A pane in an air-shower door is held by a bead on each side. This one runs along the top or bottom on the booth side, where no screw may show. Datum: the pane's middle plane and the frame's face.

- Window 672 mm wide; the upright beads meet it at the corners.
- Pane and rubber together take 8 mm. The rubber reaches 9 mm from the frame and starts 2 mm above it.
- The door frame is flat to 18 mm on each side of the datum.
- On the far side, M3 rivet nuts sit in the frame 9 mm out, at the middle and 266 mm to each side. Their heads are 8 mm across and 0.8 mm proud.
- The outer bead is screwed down there, and leaves a space 2 mm high up to 13.5 mm out.
- Share of a 300 N push on the pane: about 70 N.
- Wiped with alcohol; 2,400 a year.

With no screws allowed on the booth side, the bead has to be held from the other side of the glass. So it gets a foot that runs under the pane and ends beneath the outer bead, whose three screws clamp both.

That section is awkward to fold but simple to extrude, and 2,400 pieces a year repay the die. Aluminium 6063-T6 extrudes cleanly and takes an anodised finish.

The visible part is 13 mm wide and 9 mm high, level with the rubber, with a sloped outer edge that is easy to wipe. It ends 17 mm from the datum, on the flat of the frame.

The foot is 2 mm thick and reaches 13 mm past the datum, 0.5 mm short of its space. From 4 mm out its underside is relieved by 0.8 mm, to lie over the rivet nuts' heads. Three 3.4 mm holes pass the screws, and the ends are mitred.

The part in build123d (millimetres):

```python
"""Inner cross bead."""

from build123d import *

PASSAGE = 800
CLEAR = {3: 3.4, 4: 4.5, 5: 5.5, 6: 6.6}  # clearance holes
RIVET_NUT_HEAD_T = 0.8
DOOR_GAP = 4
STILE_W = 60
STILE_X = PASSAGE / 2 - DOOR_GAP - STILE_W / 2
WINDOW_W = 2 * STILE_X - STILE_W
GLAZING_W = 8
BEAD_W, BEAD_H, BEAD_SCREW_Y, BEAD_SCREW_END = 13, 9, 9, 70
BEAD_FOOT = 2
BEAD_TOE = 13
Z = Vector(0, 0, 1)
CUT = Mode.SUBTRACT
BOTH = (-1, 1)


def at(point, way, x_dir=None):
    """A place whose z axis points along way."""
    return Location(Plane(origin=point, x_dir=x_dir, z_dir=way))


def holes(d, points, way=Z, reach=5):
    """Holes in the piece in hand, reach to each side of the points."""
    with Locations(*[at(Vector(*p), way) for p in points]):
        Cylinder(d / 2, 2 * reach, mode=CUT)


def bead_screws(length):
    return [k * (length / 2 - BEAD_SCREW_END) for k in (-1, 0, 1)]


def mitred(section, length):
    """A profile along x that lies on z = 0 in a window's opening, mitred at both ends."""
    with BuildPart() as strip:
        with BuildSketch(Plane.YZ):
            Polygon(*section, align=None)
        extrude(amount=length / 2, both=True)
        for s in BOTH:
            split(bisect_by=Plane(origin=(s * length / 2, 0, 0), z_dir=(s, 0, 1)), keep=Keep.BOTTOM)
    return strip.part


BEAD_FACE = [(GLAZING_W / 2 + y, z) for y, z in ((BEAD_W, 0), (BEAD_W, BEAD_H - 5), (BEAD_W - 3, BEAD_H), (0, BEAD_H), (0, BEAD_FOOT))]
INNER_BEAD = [*BEAD_FACE, (-BEAD_TOE, BEAD_FOOT), (-BEAD_TOE, RIVET_NUT_HEAD_T), (-GLAZING_W / 2, RIVET_NUT_HEAD_T), (-GLAZING_W / 2, 0)]
length = WINDOW_W

with BuildPart() as bead:
    add(mitred(INNER_BEAD, length))
    holes(CLEAR[3], [(x, -BEAD_SCREW_Y) for x in bead_screws(length)])

result = bead.part
```
